This is the face that users press and wipe on a plate washer. Positions are from the panel's centre, in mm.

- It is stuck to a flat red film, which covers the displays and lamps and has 9 mm holes at the keys. Room on the housing: 70 x 175.
- Eight key stems, 3.5 across, stand 0.25 above the film: (−18.5, 2), (0, 2), (18.5, 2), (18.5, −23), (±12.5, −49), (±12.5, −70). They must not be pressed at rest.
- Displays: 25 x 19 at (−8, 26) and 12.6 x 19 at (−13.5, −26). Lamps, 3 across: (−20, 46), (−20, 58), (−20, 70). Their rims should be hidden.
- Gloved fingers must feel the keys. Expect wash liquid and alcohol wipes.
- 200 a year.

A polyester film bends at each key without cracking and stands up to alcohol. I take 0.28 mm PET, emboss it hot over a simple tool and rout the outline and windows.

The keys are raised by 0.6 mm. The stems stand 0.25 mm above the film below, so a flat overlay would rest on them; the raised pads leave 0.35 mm free. The same step lets a glove find the key. Pads are 15 mm high and 15 or 18 mm wide, with sloping sides and rounded corners that spread the bending. At least 3.5 mm stays flat between neighbours for the adhesive.

The display windows are 1 mm smaller all round than the displays, 23 x 17 and 10.6 x 17 mm, and the lamp windows are 2.2 mm, so all rims are hidden. The red film behind is whole there, so the windows can be open cuts and still keep liquid out. The outline is 62 x 165 mm with 1 mm corners.

The part in build123d (millimetres):

```python
"""Overlay."""

from typing import NamedTuple
from build123d import *

UP = (0, 0, 1)
RIGHT = (1, 0, 0)
BACK = (0, 1, 0)
LOW = (Align.CENTER, Align.CENTER, Align.MIN)
PITCH = {3: 0.5, 4: 0.7, 5: 0.8, 6: 1, 8: 1.25, 10: 1.5}
REAM_STOCK, REAM_ROOM = 0.2, 0.6  # a reamer's pilot hole is so much narrower and deeper


class Holes(NamedTuple):
    """Like holes: their mouths, the way into the metal, and how they are finished (drill, flat, ream, bore or tap)."""

    at: list
    way: tuple
    d: float
    depth: float
    kind: str = "drill"
    blind: bool = False
    mouth: float = 0  # diameter of the 90 degree lead-in or countersink

    @property
    def pilot(self):
        """Diameter and depth of the hole that is drilled first."""
        less, more = {"tap": (PITCH.get(self.d, 0), 3 * PITCH.get(self.d, 0)), "ream": (REAM_STOCK, REAM_ROOM)}.get(self.kind, (0, 0))
        return self.d - less, self.depth + more * self.blind

    def cut(self):
        with Locations(*[Plane(p, z_dir=self.way) for p in self.at]):
            Cylinder(self.d / 2, self.depth, align=LOW, mode=Mode.SUBTRACT)
            if self.pilot[1] > self.depth:
                Cylinder(self.pilot[0] / 2, self.pilot[1], align=LOW, mode=Mode.SUBTRACT)
            if self.mouth:
                Cone(self.mouth / 2, self.d / 2, (self.mouth - self.d) / 2, align=LOW, mode=Mode.SUBTRACT)

    def far_end(self, mouth=0):
        """The same holes, as they are entered from their other end."""
        return self._replace(at=moved(self.at, Vector(self.way) * self.depth), way=tuple(-Vector(self.way)), mouth=mouth or self.mouth)

    def seats(self, on=(0, 0, 0), out=0.0, turned=False):
        """A place at each mouth, for a piece that lies at on; its z points out of the hole, or into it if turned."""
        way = Vector(self.way)
        return [Plane(Vector(p) + Vector(on) - way * out, z_dir=way if turned else -way).location for p in self.at]

    def threads(self):
        return [{"male": False, "d": self.d, "pitch": PITCH[self.d], "from": p, "to": Vector(p) + Vector(self.way) * self.depth} for p in self.at]


def both(half, middle=0):
    return middle - half, middle + half


def row(count, pitch, middle=0):
    return [middle + (k - (count - 1) / 2) * pitch for k in range(count)]


def moved(points, by):
    return [tuple(Vector(p) + Vector(by)) for p in points]


PANEL_W = 62
PANEL_L = 165
OVERLAY_T, KEY_RISE, KEY_L, KEY_R, LAMP_D = 0.28, 0.6, 15, 2.5, 3
DISPLAY_LAP, LAMP_LAP = 1, 0.4  # the overlay hides the rims of displays and lamps
KEYS = [(x, 2, 15) for x in row(3, 18.5)] + [(18.5, -23, 15)] + [(x, y, 18) for y in (-49, -70) for x in both(12.5)]  # x, y, width
DISPLAYS = [(-8, 26, 25), (-13.5, -26, 12.6)]
DISPLAY_L = 19
LAMPS = [(-20, y) for y in row(3, 12, 58)]


def outline(points, radius=0.0):
    """A closed outline; a point's third number, or else radius, rounds its corner."""
    with BuildSketch() as shape:
        Polygon(*[p[:2] for p in points], align=None)
        for p in points:
            if r := p[2] if len(p) > 2 else radius:
                fillet(shape.vertices().sort_by_distance((*p[:2], 0))[0], r)
    return shape.sketch


def along(axis, section, span, mode=Mode.ADD):
    """Extrudes a section over span along an axis. Its coordinates are y, z for "x"; x, z for "y"; x, y for "z"."""
    plane, way = {"x": (Plane.YZ, RIGHT), "y": (Plane.XZ, BACK), "z": (Plane.XY, UP)}[axis]
    extrude(Pos(Vector(way) * min(span)) * (plane * section), abs(span[1] - span[0]), dir=way, mode=mode)


def rounded(x, y, w, h, r):
    return outline([(x - w / 2, y - h / 2), (x + w / 2, y - h / 2), (x + w / 2, y + h / 2), (x - w / 2, y + h / 2)], r)


def key_pads(z, mode=Mode.ADD):
    """The embossed keys, standing on level z."""
    for x, y, w in KEYS:
        extrude(Pos(0, 0, z) * rounded(x, y, w, KEY_L, KEY_R), KEY_RISE, taper=50, mode=mode)


with BuildPart() as overlay:
    along("z", rounded(0, 0, PANEL_W, PANEL_L, 1), (0, OVERLAY_T))
    key_pads(OVERLAY_T)
    key_pads(0, Mode.SUBTRACT)
    for x, y, w in DISPLAYS:
        along("z", rounded(x, y, w - 2 * DISPLAY_LAP, DISPLAY_L - 2 * DISPLAY_LAP, 1), (0, OVERLAY_T), Mode.SUBTRACT)
    Holes([(x, y, 0) for x, y in LAMPS], UP, LAMP_D - 2 * LAMP_LAP, OVERLAY_T).cut()

result = overlay.part
```
